A toothed steel rack turns the base joint of an underwater arm. It slides in a 38 mm bore, and its back needs a bearing strip that takes the teeth's side thrust, so that steel never touches the bore.

- Datum: the bore's axis and the rack's middle.
- The rack's back is a flat, 13 mm from the axis and 160 mm long, between two pistons. It has M4 threads, 8.5 mm deep, 48 mm each side of the middle.
- The bore is aluminium, flooded with oil. Each stroke crosses two joints in it.
- The rack travels 35 mm each way, at up to 31.4 mm/s.
- The thrust is 10.9 kN at stall. It always acts opposite the pinion, which stands at the rack's mid-stroke position.
- 40 a year.

The strip must slide on aluminium under 10.9 kN without scoring it. Phenolic laminate does that in oil. It is turned from tube to 37.95 mm across, 0.05 under the bore, then drilled, and all but the strip is milled away.

The strip fills the space between flat and bore: 6 mm thick in the middle and 27.6 mm wide. Its length is 159.8 mm, 0.1 short of each piston. At the end of the travel it still reaches 45 mm past the pinion's axis, and it bridges the joints in the bore. The mean pressure is 10,900 / (27.6 × 159.8) = 2.5 MPa. If a fifth of the length took it all, that would be 12 MPa.

Two countersunk M4 screws hold it. Their heads lie 1 mm below the bore's crown, because the surface curves away: at the head's edge 0.4 mm of cover remains.

The part in build123d (millimetres):

```python
"""Azimuth shoe."""

from collections import namedtuple
from functools import cache
from math import radians, tan
from build123d import *

RUN = 0.1
LEAD_IN = 0.5
CLEAR = {3: 3.4, 4: 4.5, 5: 5.5, 6: 6.6, 8: 9, 12: 13.5}
SHOE_T = 6
SHOE_SINK = 1
RAMP = 30
MOUTH_ANGLE = 20
UNF_CONE = (15.7, 2.5, 12)
RACK_PLAY = 0.05
BORE = 38
Actuator = namedtuple("Actuator", "name half cap rack screw_x lug")
AZIMUTH = Actuator("Azimuth", 46, 139, 80, 37.5, 14)  # half housing, cap's inner face, half rack, flange screws, flange
NY = (0, -1, 0)
CUT = Mode.SUBTRACT
BOTH = (1, -1)


def outline(*corners):
    """A sketch through corners (u, v), each rounded by a third value."""
    face = Face(Wire.make_polygon([(c[0], c[1], 0) for c in corners]))
    for u, v, r in [c for c in corners if len(c) > 2 and c[2]]:
        face = face.fillet_2d(r, [face.vertices().sort_by_distance((u, v, 0))[0]])
    return face


def oblong(u0, u1, v0, v1, r=0):
    return outline((u0, v0, r), (u1, v0, r), (u1, v1, r), (u0, v1, r))


def disc(d, u=0, v=0):
    return Pos(u, v) * Face(Wire.make_circle(d / 2))


def along_x(sketch, x0, x1, mode=Mode.ADD):
    """Extrudes a sketch in (y, z)."""
    extrude(Plane.YZ.offset(x0) * sketch, abs(x1 - x0), dir=(x1 - x0, 0, 0), mode=mode)


def half_section(corners):
    """A sketch through corners (diameter, height): a third value chamfers the corner, or rounds it if negative."""
    points = []
    for before, corner, after in zip(corners[-1:] + corners[:-1], corners, corners[1:] + corners[:1]):
        here, size = Vector(corner[0] / 2, corner[1]), corner[2] if len(corner) > 2 else 0
        if size > 0:
            points += [tuple(here + (Vector(c[0] / 2, c[1]) - here).normalized() * size)[:2] for c in (before, after)]
        else:
            points.append((here.X, here.Y, -size))
    return outline(*points)


Bore = namedtuple("Bore", "kind at way d depth pitch", defaults=[0])
POINT, TAPER = {"blind": 140, "deep": 118}, {"cone": UNF_CONE[2], "ramp": RAMP, "mouth": MOUTH_ANGLE}


def step_in(at, way, depth):
    return tuple(a + w * depth for a, w in zip(at, way))


def through(at, way, d, depth):
    return [Bore("through", at, way, d, depth)]


def sunk(at, way, size, depth, below):
    """A countersink that lies below a face which is not flat."""
    return [Bore("sink", step_in(at, way, -below), way, 2.24 * size + 2 * below, 1.12 * size + below)] + through(at, way, CLEAR[size], depth)


@cache
def hole_shape(kind, d, depth):
    lead = LEAD_IN if kind.startswith("seat") else 0
    tip = d / 2 / tan(radians(POINT[kind] / 2)) if kind in POINT else 0
    mouth = [(0, 0), (d + 2 * lead, 0), (d, lead)] if lead else [(0, 0), (d, 0)]
    corners = mouth + ([] if kind == "sink" else [(d - 2 * depth * tan(radians(TAPER.get(kind, 0))), depth)]) + [(0, depth + tip)]
    return Solid.revolve(Plane.XZ * half_section(corners), 360, Axis.Z)


def cut_holes(holes):
    for batch in dict.fromkeys((h.kind, h.way) for h in holes):
        add([Plane(h.at, z_dir=h.way).location * hole_shape(h.kind, h.d, h.depth) for h in holes if (h.kind, h.way) == batch], mode=CUT)


def table(*groups):
    """One list of holes from holes and lists of holes."""
    return [h for g in groups for h in ([g] if isinstance(g, Bore) else table(*g))]


def shoe_screws(bore, half):
    """Where the heads of a shoe's screws lie, on a rack of that half length."""
    return [(side * round(0.6 * half), bore / 2 - SHOE_SINK, 0) for side in BOTH]


def shoe_holes(bore, half):
    return table([sunk(at, NY, 4, SHOE_T - SHOE_SINK, SHOE_SINK) for at in shoe_screws(bore, half)])


bore = BORE
half = AZIMUTH.rack

with BuildPart() as piece:
    along_x(disc(bore - RACK_PLAY) & oblong(bore / 2 - SHOE_T, bore, -bore, bore), RUN - half, half - RUN)
    cut_holes(shoe_holes(bore, half))

result = piece.part
```
